This part joins a cable to one blade of a plug-in fuse, at 630 A. A switch has six; we need 120,000 a year.

Measured from the fuse's middle (Y) and from the plastic seat (Z):

- The blade is 6 mm thick, ends at Y 75 and stands from Z 29 to 61, full thickness from Z 33.
- On the upper contacts it swings out about an axis at Y −107, Z 49, on the lower ones about Y 107, Z 49. On the upper ones an arc follows, and it should start near Y 75, below the arc plates.
- Finger guards fill the space up to Y 50.8; a hood lies at Z 67.
- Each side should press the blade with 180 N. A separate 12 mm wide spring gives 90 N of that, centred at Y 64, Z 40, and must not slip off.
- M5 screws come through the seat at Y 60 and 85.
- An M12 bolt stands at Y 105, between locating ribs 52.4 apart.
- Riveting and brazing are not available.

With no joining process to hand, jaw and terminal come from one strip of 4 mm ETP copper, stamped, bent, tapped and silver plated.

The tail is 52 mm wide. The 45 mm neck carries 630 / (45 × 4) = 3.5 A/mm². Two leaves 26 mm wide rise from the foot in a lyre shape, which gives them length to flex. Inside bends are 4 mm, one thickness.

The leaf tips flare by 25 degrees to lead the blade in. The mouth also slopes 15 degrees, highest at the outer end. The blade leaves after rising about 22.5 mm at a radius of 182 mm, a tilt of 7 degrees, so its outer tip parts last and the arc starts there.

Openings of 8 × 12.5 mm in the leaves seat the spring. They leave 18 mm of each leaf's width. The blade bears on only 0.75 mm of leaf below them, so nearly all the current passes their lower ends: 630 / (2 × 18 × 4) = 4.4 A/mm², the narrowest section of the part. Over a height of 12.5 mm this adds only about 0.1 W a leaf, which the wider copper above and below carries off. The M5 threads are cut in the copper itself, so no nuts are needed.

The model, in OpenSCAD:

```openscad
// Contact. Lyre jaw and terminal tail in one, drawn spread by the blade, 180 N a leaf.

$fn = 96;
eps = 0.01;

BLADE_T = 6;
HALF_W = 124.7;
DECK = 21;
COPPER = 4;
JAW_Y = 51;
JAW_W = 26;
FOOT_W = 45;
TAIL_W = 52;
TAIL_END = 122;
STUD_Y = 105;
STUD_HOLE = 13;
FIX_Y = [60, 85];
FIX_D = 5;
LEAN = 70;
JAW_R = 1.5 * COPPER;  // to the middle of the strip
JAW_END = JAW_Y + JAW_W;
SHOULDER = (FOOT_W / 2 + JAW_R - (BLADE_T + COPPER) / 2 - 2 * JAW_R * (1 - cos(LEAN))) / sin(LEAN);
LYRE = [[FOOT_W / 2, 90], [4.5, LEAN], [SHOULDER, -LEAN]];  // straight, then bend
LEAF = 26;
FACE_Z = COPPER / 2 + JAW_R + LYRE[1][0] + 2 * JAW_R * sin(LEAN) + SHOULDER * cos(LEAN);
FLARE = 25;
FLARE_L = 4.5;
FLARE_W = 23;
FLARE_ROOT = 1;  // overlap of the flares with the leaves
MOUTH_SLOPE = 15;
SPRING_W = 12;
SPRING_Z = 61;
SEAT_Y = JAW_Y + JAW_W / 2;
SEAT_W = 8;
SEAT_H = SPRING_W + 0.5;

top = FACE_Z + LEAF;

// An outline that is the same left and right.
function even(half) =
    concat(half, [for (i = [len(half) - 1 : -1 : 0]) [-half[i][0], half[i][1]]]);

// Points along the middle of a bent strip, each with its heading.
function stations(path, radius, at, way, i = 0) =
    i == len(path) ? [] :
    let (
        p = at + path[i][0] * [cos(way), sin(way)],
        bend = path[i][1],
        r = radius * sign(bend),
        hub = p + r * [-sin(way), cos(way)],
        n = ceil(abs(bend) / 360 * $fn),
        run = n == 0 ? [[p, way]] :
            [for (k = [0 : n]) let (a = way + bend * k / n) [hub + r * [sin(a), -cos(a)], a]],
        last = run[len(run) - 1]
    )
    concat(run, stations(path, radius, last[0], last[1], i + 1));

// The section of a strip that is bent alike to both sides of its middle.
module strip(path, thick, radius) {
    line = stations(path, radius + thick / 2, [0, thick / 2], 0);
    right = [for (s = line) s[0] + thick / 2 * [sin(s[1]), -cos(s[1])]];
    left = [for (s = line) s[0] - thick / 2 * [sin(s[1]), -cos(s[1])]];
    polygon(even(concat(right, [for (i = [len(left) - 1 : -1 : 0]) left[i]])));
}

module bar(half, v0, v1) {
    translate([-half, v0]) square([2 * half, v1 - v0]);
}

// Extrudes a side view (y, z) over the whole width.
module across(half = HALF_W) {
    rotate([90, 0, 90]) linear_extrude(2 * half, center = true) children();
}

module jaw() {
    strip(concat(LYRE, [[LEAF, -FLARE], [FLARE_L, 0]]), COPPER, COPPER);
}

module leaves() {
    difference() {
        translate([0, JAW_END, 0]) rotate([90, 0, 0]) linear_extrude(JAW_W) jaw();
        // the mouth rises to a horn, where the blade's tip leaves last and draws the arc below the arc plates
        across() translate([JAW_END, top]) rotate(MOUTH_SLOPE) bar(2 * JAW_W, 0, LEAF);
    }
}

module flares() {
    intersection() {
        translate([0, JAW_END, top])
            rotate([90 + MOUTH_SLOPE, 0, 0])
                linear_extrude(FLARE_W)
                    translate([0, -top])
                        intersection() {
                            jaw();
                            bar(FOOT_W, top - FLARE_ROOT, top + LEAF);
                        }
        across() square([JAW_END, top + LEAF]);
    }
}

module tail() {
    linear_extrude(COPPER)
        polygon(even([
            [FOOT_W / 2, JAW_END - eps],
            [FOOT_W / 2, JAW_END + COPPER],
            [TAIL_W / 2, JAW_END + 7],
            [TAIL_W / 2, TAIL_END - 4],
            [TAIL_W / 2 - 4, TAIL_END]
        ]));
}

module hole(y, d) {
    translate([0, y, -eps]) cylinder(d = d, h = COPPER + 2 * eps);
}

difference() {
    union() {
        leaves();
        flares();
        tail();
    }
    hole(STUD_Y, STUD_HOLE);
    for (y = FIX_Y) hole(y, FIX_D);
    // seats for the spring's knees
    across() translate([SEAT_Y, SPRING_Z - DECK]) square([SEAT_W, SEAT_H], center = true);
}
```
